Please design the piece that joins an anticlockwise propeller to its shaft on a small drone. There are two per drone, 200,000 a year.

Heights are from the shoulder of the shaft's neck, in mm. The neck is 1.4 in diameter, knurled, and ends at 4.0; a chamfer over its last 0.3 leaves an end face 1.0 across. The arm's cap lies 0.2 below the shoulder and mustn't be touched. The propeller's socket will be made to suit yours. Its hub has room for a socket up to 4.2 across, and its web closes the socket at 9.1. A 1.2 x 5 screw comes down the middle, with its head seated at 10.2.

Clockwise propellers have a round 3.5 socket with two flats 2.7 apart, and their adapters measure 3.4 and 2.6. Neither kind may fit the other. Peak torque is 3.1 mN m, thrust 0.43 N upward. Owners will change propellers several times.

I keep the hands apart by shape. The head is 3.8 mm round with four flats, 3.0 mm across. It is 0.3 mm too wide for the clockwise socket, and the clockwise adapter as much too wide for a four-flat socket. Forcing them with the screw is to be tested.

The flats carry the torque, so the screw only holds the propeller down. They are 3.9 mm long, with a chamfered end for finding the socket, and stop 0.1 mm below its web.

Acetal, moulded, is tough enough to be pressed on a knurl and to take a thread-forming screw. The bore is 1.34 mm on the 1.4 mm neck, behind a lead-in. It ends at a floor that meets the shaft's end and sets the height, with the foot 0.1 mm above the shoulder and clear of the cap. A mere step down to the 1.0 mm screw hole wouldn't do: the shaft's end face is also 1.0 mm across, so the step would have nothing flat to land on, and the chamfered end could wedge into the screw hole while the foot sank toward the cap, 0.3 mm below it. So the screw hole ends 4.8 mm above the shoulder. That leaves the floor 0.8 mm thick, and 0.4 mm of room under the screw's tip at 5.2 mm. Below the flats a 4.2 mm collar gives the press fit more wall.

CAD program (build123d, mm):

```python
"""Propeller adapter B, drawn where it stands in the drone: Z is up, and the shoulder of the shaft's neck is at Z = 32.2."""

import math
from build123d import *

DRAFT = 1
RIB_DRAFT = 0.6
PROP_SCREW = (1.2, 5, 1.0, 1.4)
SHAFT_NECK = 1.4
SHAFT_ZS = (19, 32.2, 36.2)
ADAPTER_D, ADAPTER_ZS = 4.2, (32.3, 37.3, 41.3)
DRIVE = {"A": (3.4, 2.6, 2), "B": (3.8, 3, 4)}  # diameter, across flats, flats: neither propeller goes on the other's adapter


def tan(degrees):
    return math.tan(math.radians(degrees))


def boss(places, d, z0, z1, draft=RIB_DRAFT, mode=Mode.ADD):
    """Drafted bosses or cored holes: d across at z0, narrowing toward z1."""
    radii = (d / 2, d / 2 - abs(z1 - z0) * tan(draft))[::1 if z1 > z0 else -1]
    with Locations(*[(x, y, (z0 + z1) / 2) for x, y in places]):
        if draft:
            Cone(*radii, abs(z1 - z0), mode=mode)
        else:
            Cylinder(d / 2, abs(z1 - z0), mode=mode)


def hole(places, d, z0, z1, draft=0):
    boss(places, d, z0, z1, draft, Mode.SUBTRACT)


def edges_at(part, z):
    return [e for e in part.edges() if all(abs((e @ t).Z - z) < 1e-4 for t in (0, 0.3, 1))]


def drive_flats(hand, play, z0, z1, mode):
    d, across, flats = DRIVE[hand]
    with BuildSketch(Plane.XY.offset(z0)) as sketch:
        Circle((d + play) / 2)
        for k in range(flats // 2):
            Rectangle(2 * d, across + play, rotation=90 * k, mode=Mode.INTERSECT)
    extrude(sketch.sketch, z1 - z0, taper=RIB_DRAFT, mode=mode)


hand = "B"

z0, z1, z2 = ADAPTER_ZS
with BuildPart() as part:
    boss([(0, 0)], ADAPTER_D, z1, z0, DRAFT)
    drive_flats(hand, 0, z1, z2 - 0.1, Mode.ADD)
    chamfer(edges_at(part, z2 - 0.1), 0.25)
    hole([(0, 0)], SHAFT_NECK - 0.06, z0, SHAFT_ZS[2])
    hole([(0, 0)], SHAFT_NECK + 0.3, z0, z0 + 0.3, 45)
    hole([(0, 0)], PROP_SCREW[2], z2, SHAFT_ZS[2] + 0.8)  # leaves a floor that meets the shaft's end

result = part.part
```
